All leads of a camera robot plug into one panel at the back of its base. Positions are sideways from the centre line and up from the base's mounting face, seen from inside. The panel closes a box whose face spans ±99 and 17 to 187 mm, by six M6 screws that pass through it into the base, at ±87 and heights 32, 102 and 172, plus an M5 earthing screw at 0, 176. It carries a power socket at −46, 120, with a body of 35 × 55 mm and four M4 screws 32 × 68 apart, and a data socket M20×1 at −54, 50. Four M12×1 sockets stand at −5, at heights 72, 98, 124 and 150, and an M5 earth stud at −24, 50. A circuit board sits behind it on four pressed standoffs of 4.2 mm, at 39 ± 32 and 110 ± 50. People will trip over the leads. Build 100 a year.

Every feature is a hole in a flat sheet, so the panel is laser-cut from 3 mm S235 and then drilled and tapped in a jig. Steel takes the threads directly: M12×1 and M20×1 get three full turns in 3 mm, and the sockets need no loose nuts behind a panel that is crowded with wires.

The outline is 192 × 164 mm with 8 mm corners, a few millimetres inside the box's face, so no edge stands out to be caught. The power socket gets an opening of 36 × 56 mm, half a millimetre clear all round. The six M6 screws run round the sides, outside all the sockets, and carry a tug on a lead through the box into the base. The standoff holes are plain and through, for pressing in. A clearance hole at the top lets the earthing screw reach the box behind.

CAD program (build123d, mm):

```python
"""Connector plate."""

import math
from dataclasses import dataclass, replace
from build123d import *

PITCH = {3: 0.5, 4: 0.7, 5: 0.8, 6: 1.0, 6.35: 1.27, 8: 1.25, 10: 1.5, 12: 1.75, 16: 2.0}
CLEARANCE = {3: 3.4, 4: 4.5, 5: 5.5, 6: 6.6, 8: 9, 10: 11, 12: 13.5, 16: 18}
LEAD_IN = 0.5
DRILL_POINT = 140
X, Y, Z = Vector(1, 0, 0), Vector(0, 1, 0), Vector(0, 0, 1)


def facing(normal, x=0, y=0, z=0):
    """The plane through a point that looks along normal. Its first axis is X, or Y if it looks along X."""
    return Plane((x, y, z), x_dir=Y if abs(normal.X) > 0.99 else X, z_dir=normal)


def corners(u, v):
    return ((u, v), (-u, v), (-u, -v), (u, -v))


def rounded_box(u0, u1, v0, v1, r):
    return ((u0 + r, v0 + r, r), (u1 - r, v0 + r, r), (u1 - r, v1 - r, r), (u0 + r, v1 - r, r))


@dataclass(frozen=True)
class Holes:
    """Like holes that go down from a face.

    kind: "drill", "tap", "ream", "pocket" (flat floor), "bore" (a fitting pocket) or "seat" (a bore with a lead-in).
    lift: the height of cast stock or rounding that the hole passes before it reaches the face.
    fine: the pitch of a fine thread.
    tip: the drill's point angle.
    sink: the diameter of a 90 degree countersink.
    """
    plane: Plane
    spots: tuple
    d: float
    depth: float
    kind: str = "drill"
    through: bool = False
    lift: float = 0
    fine: float = 0
    tip: float = DRILL_POINT
    sink: float = 0

    def places(self, above=0):
        return [self.plane.location * Pos(u, v, above) for u, v in self.spots]

    def clearance(self, grip, lift=0):
        """The holes that the screws of these threads pass in a piece of that thickness."""
        return Holes(self.plane.offset(grip), self.spots, CLEARANCE[self.d], grip, through=True, lift=lift)

    def counterbores(self, d, depth):
        return Holes(self.plane.offset(depth), self.spots, d, depth, "pocket")

    def from_behind(self):
        """The same through holes, seen from their other end."""
        back = Plane(self.plane.offset(-self.depth).origin, x_dir=self.plane.x_dir, z_dir=-self.plane.z_dir)
        return replace(self, plane=back, spots=tuple((u, -v) for u, v in self.spots))

    def moved(self, place):
        return replace(self, plane=Plane(place * self.plane.location))

    def threads(self):
        return [{"male": False, "d": self.d, "pitch": self.pitch, "from": list(a.position), "to": list(b.position)}
                for a, b in zip(self.places(), self.places(-self.depth))]

    @property
    def pitch(self):
        return self.fine or PITCH.get(self.d, 0)

    @property
    def drill_size(self):
        return {"tap": round(self.d - self.pitch + 0.01, 1), "ream": round(self.d - 0.2, 1)}.get(self.kind, self.d)

    @property
    def drill_depth(self):
        """To the end of the full diameter."""
        return self.depth + (0 if self.through else {"tap": 2.5 * self.pitch, "ream": 1}.get(self.kind, 0))

    @property
    def point(self):
        return self.drill_size / 2 / math.tan(math.radians(self.tip / 2))


NECK_X = -198
BOX_DEPTH = 22
LID_THICK = 3
GASKET = 0.8
LID_HALF, LID_Z = 96, (20, 184)
BOX_THREADS = Holes(Plane((NECK_X, 0, 0), x_dir=-Y, z_dir=-X), tuple((s * 87, z) for s in (-1, 1) for z in (32, 102, 172)), 6, 11, "tap")
POWER_SOCKET, DATA_SOCKET, EARTH_STUD = (-46, 120), (-54, 50), (-24, 50)
USER_SOCKETS = {"bus": (-5, 150), "supply": (-5, 124), "signal": (-5, 98), "air": (-5, 72)}
BOARD_AT = (39, 110)
BOARD_SPOTS = corners(32, 50)


def belt_path(circles, inset=0):
    """The taut outline round circles (u, v, r), anticlockwise; a negative r is a hollow. Gives (centre, r, start, middle, end) of each arc."""
    normals = []
    for (u0, v0, r0), (u1, v1, r1) in zip(circles, (*circles[1:], circles[0])):
        normals.append(math.atan2(v1 - v0, u1 - u0) - math.acos((r0 - r1) / math.hypot(u1 - u0, v1 - v0)))
    arcs = []
    for k, (u, v, r) in enumerate(circles):
        first, last = normals[k - 1], normals[k]
        sweep = (last - first) % math.tau if r > 0 else -((first - last) % math.tau)
        arcs.append(((u, v), r - inset, *((u + (r - inset) * math.cos(a), v + (r - inset) * math.sin(a)) for a in (first, first + sweep / 2, last))))
    return arcs


def outline(circles, inset=0):
    arcs, edges = belt_path(circles, inset), []
    for arc, following in zip(arcs, arcs[1:] + arcs[:1]):
        edges += [Edge.make_three_point_arc(*arc[2:]), Edge.make_line(arc[4], following[2])]
    return Face(Wire(edges))


def turned(*points):
    """A solid of revolution about Z, from the corners (r, z) of its section."""
    return Solid.revolve(Face(Wire.make_polygon([(r, 0, z) for r, z in points])), 360, Axis.Z)


def drill(*groups):
    """Cuts groups of holes in the piece that is being built."""
    for holes in groups:
        r, top, floor = holes.d / 2, holes.lift, -holes.depth
        bevel = LEAD_IN if holes.kind == "seat" else holes.sink / 2 - r
        mouth = [(r + bevel, 0), (r, -bevel)] if bevel > 0 else [(r, top)]
        if holes.through or holes.kind in ("seat", "bore", "pocket"):
            end = [(0, floor)]
        else:
            core = [(holes.drill_size / 2, floor), (holes.drill_size / 2, -holes.drill_depth)] if holes.kind != "drill" else []
            end = [*core, (0, -holes.drill_depth - holes.point)]
        cutter = turned((0, top), *mouth, (r, floor), *end)
        add([place * cutter for place in holes.places()], mode=Mode.SUBTRACT)


BOX_FACE = Plane((NECK_X - GASKET, 0, 0), x_dir=-Y, z_dir=-X)
BOX_HOLES = Holes(BOX_FACE.offset(BOX_DEPTH), BOX_THREADS.spots, CLEARANCE[6], BOX_DEPTH, through=True)
BOND_THREAD = Holes(BOX_HOLES.plane, ((0, 176),), 5, 10, "tap")  # earths the box across its gasket
LID_OUTLINE = rounded_box(-LID_HALF, LID_HALF, *LID_Z, 8)
POWER_SOCKET_THREADS = Holes(facing(Z), corners(16, 34), 4, 6, "tap", True)
POWER_SOCKET_HOLES = POWER_SOCKET_THREADS.clearance(LID_THICK).moved(Pos(POWER_SOCKET))
STANDOFF_HOLES = Holes(facing(Z, *BOARD_AT, LID_THICK), BOARD_SPOTS, 4.2, LID_THICK, through=True)
LID_THREADS = [Holes(facing(-Z), tuple((u, -v) for u, v in spots), d, LID_THICK, "tap", True, fine=fine)
               for spots, d, fine in (([DATA_SOCKET], 20, 1), (USER_SOCKETS.values(), 12, 1), ([EARTH_STUD], 5, 0))]


def connector_plate_view():
    with BuildSketch() as view:
        add(outline(LID_OUTLINE))
        with Locations(POWER_SOCKET):
            RectangleRounded(36, 56, 3, mode=Mode.SUBTRACT)
            with Locations(*POWER_SOCKET_HOLES.spots):
                Circle(POWER_SOCKET_HOLES.d / 2, mode=Mode.SUBTRACT)
        for spots, d in ((BOX_THREADS.spots, CLEARANCE[6]), (BOND_THREAD.spots, CLEARANCE[5])):
            with Locations(*spots):
                Circle(d / 2, mode=Mode.SUBTRACT)
    return view.face()


with BuildPart() as plate:
    extrude(connector_plate_view(), LID_THICK)
    drill(STANDOFF_HOLES, *LID_THREADS)

result = plate.part
```
